Behind the rear cross beam of a spraying drone we need a platform for its flight electronics. One per aircraft, 300 a year.

Datum: the middle of the beam's top face. x is sideways, y aft. The beam is 344 mm long between the arm roots, 30 mm wide and 60 mm high, and has M5 threads at x = ±144 and ±162, y = 0.

On top:
- Flight controller on four M4 dampers at (±64, 56) and (±64, 156). Four plugs, 15 mm across, hang down from it at x = ±14 and ±42, y = 69.
- Two satellite receivers with M10 studs at (±118, 101).
- A cover, screwed from below at (±158, 24) and (±105, 204).

Underneath:
- Radar, 110 × 50 mm, with M4 screws at (±45, 178).
- Two props from the beam's foot share the damper studs at (±64, 156).

All this weighs about 1.2 kg; allow 2 g. Mass at the tail is unwelcome. It gets wet.

The loads are light but spread over 200 mm behind the beam, so stiffness and mass matter more than strength. A sheet of 2 mm 5052 gives a flat seat for everything; a laser cuts it with all its holes, and two bends finish it.

The sheet is 340 mm wide and runs from the beam's front edge to y = 216. Along both sides a flange 24 mm deep turns down. The flanges start at the beam's back face and butt against it, which helps the sheet resist drooping. The two props hold it up further aft.

A 110 × 80 mm window lets the controller's plugs hang through. Six more windows remove metal between the fixings, with 8 mm corner radii so that no crack starts there. The rear corners are cut off at an angle, beyond the ends of the flanges.

Bends have a 2 mm inside radius. Anodising protects the sheet from spray.

CAD program (build123d, mm):

```python
"""Tail tray. Screwed on the rear beam; its flanges butt against the beam's back. Its top is z = 0; the middle of the beam's top face is (0, 234, -2)."""

import math
from collections import namedtuple
from build123d import *

BOX_W = 30
PIN_X = 240
REAR_PIN_Y = 215
BEAM_OFF = -19
REAR_BEAM_Y = REAR_PIN_Y - BEAM_OFF
SHEET = 2
POST_X0 = -68
BEAM_L = 2 * (PIN_X + POST_X0)
BEAM_SCREWS = (10, 28)
TRAY_W, TRAY_Y0, TRAY_Y1, TRAY_FLANGE, TRAY_CORNER = 340, 219, 450, 24, 405
TRAY_WINDOWS, TRAY_WINDOW_R = [(0, 254, 100, 54), (105, 264, 54, 74), (114, 387, 68, 34), (0, 415, 70, 50)], 8  # middle and size, mirrored; they lighten the tray
AVIONICS_Y = 340
AVIONICS_POSTS = [(x, y) for x in (-64, 64) for y in (-50, 50)]
PORT_Y = -37
ANTENNA_AT, RADAR_Y, RADAR_SCREW_X = (118, 335), 412, 45
TAIL_BOSSES = [(x, y) for s in (-1, 1) for x, y in ((s * 158, 258), (s * 105, 438))]
Z = Vector(0, 0, 1)
PITCH = {3: 0.5, 4: 0.7, 5: 0.8, 6: 1, 8: 1.25, 10: 1.5, 12: 1.75, 16: 1.5}
Bore = namedtuple("Bore", "at along d depth kind", defaults=["drill"])  # kind: drill (through), blind, ream, spot, tap (blind) or thread (through)


def rod(at, along, d, length, mode=Mode.ADD):
    add(Solid.make_cylinder(d / 2, length, Plane(at, z_dir=along)), mode=mode)


def taper(at, along, d0, d1, length, mode=Mode.ADD):
    add(Solid.make_cone(d0 / 2, d1 / 2, length, Plane(at, z_dir=along)), mode=mode)


def drill(holes):
    for at, along, d, depth, kind in holes:
        if kind == "spot":
            taper(at, along, d, 0, depth, Mode.SUBTRACT)
            continue
        rod(at, along, d, depth, Mode.SUBTRACT)
        if kind == "blind":
            taper(at + along * depth, along, d, 0, d / 2 / math.tan(math.radians(70)), Mode.SUBTRACT)
        if kind == "ream":
            taper(at, along, d + 0.6, d, 0.3, Mode.SUBTRACT)
        if kind == "tap":
            rod(at, along, d - PITCH[d], depth + 2 * PITCH[d], Mode.SUBTRACT)


def outline(points):
    """A face through corners (x, y) or (x, y, radius)."""
    face = Face(Wire.make_polygon([p[:2] for p in points]))
    face = face if face.normal_at().Z > 0 else -face
    for x, y, r in (p for p in points if len(p) > 2):
        face = face.fillet_2d(r, [face.vertices().sort_by_distance((x, y, 0))[0]])
    return face


def bent(line, t, r):
    """The section of a sheet whose underside follows the corners of line, with inside radius r."""
    points = [Vector(p) for p in line]
    ways = [(b - a).normalized() for a, b in zip(points, points[1:])]
    under, over = [], []
    for k, p in enumerate(points):
        a, b = ways[max(k - 1, 0)], ways[min(k, len(ways) - 1)]
        q = p + Z.cross(a + b) * (t / (1 + a.dot(b)))
        left, corner = a.cross(b).Z > 0, 0 < k < len(ways)
        under.append((p.X, p.Y, r + t * left) if corner else (p.X, p.Y))
        over.append((q.X, q.Y, r + t * (not left)) if corner else (q.X, q.Y))
    return outline(under + over[::-1])


BEAM_SCREW_XS = [s * (BEAM_L / 2 - x) for s in (-1, 1) for x in BEAM_SCREWS]
TRAY_LINE = [(SHEET - TRAY_W / 2, -TRAY_FLANGE), (SHEET - TRAY_W / 2, -SHEET), (TRAY_W / 2 - SHEET, -SHEET), (TRAY_W / 2 - SHEET, -TRAY_FLANGE)]

back, flat = REAR_BEAM_Y + BOX_W / 2, TRAY_W / 2 - 2 * SHEET
half = [(flat + 4, TRAY_Y0, 4), (flat + 4, back - 4, 2), (flat - 2, back - 4), (flat - 2, back), (flat, back), (flat, TRAY_CORNER), (flat - 2, TRAY_CORNER), (flat - 2, TRAY_CORNER + 6), (105, TRAY_Y1, 10)]
with BuildPart() as tray:
    extrude(Plane.XZ.offset(-back) * bent(TRAY_LINE, SHEET, SHEET), back - TRAY_CORNER)
    extrude(outline(half + [(-p[0], *p[1:]) for p in half[::-1]]), -SHEET)
    holes = [*((x, REAR_BEAM_Y, 5.5) for x in BEAM_SCREW_XS), *((x, y, 4.5) for x, y in TAIL_BOSSES), *((x, AVIONICS_Y + y, 4.5) for x, y in AVIONICS_POSTS),
             *((s * ANTENNA_AT[0], ANTENNA_AT[1], 10.5) for s in (-1, 1)), *((s * RADAR_SCREW_X, RADAR_Y, 4.5) for s in (-1, 1))]
    drill([Bore(Vector(x, y, 0), -Z, d, SHEET) for x, y, d in holes])
    with BuildSketch():
        with Locations((0, AVIONICS_Y + PORT_Y - 13)):  # the plugs hang through
            RectangleRounded(110, 80, 12, align=(Align.CENTER, Align.MIN))
        for x, y, width, length in TRAY_WINDOWS:
            with Locations((-x, y), (x, y)):
                RectangleRounded(width, length, TRAY_WINDOW_R)
    extrude(amount=-SHEET, mode=Mode.SUBTRACT)

result = tray.part
```
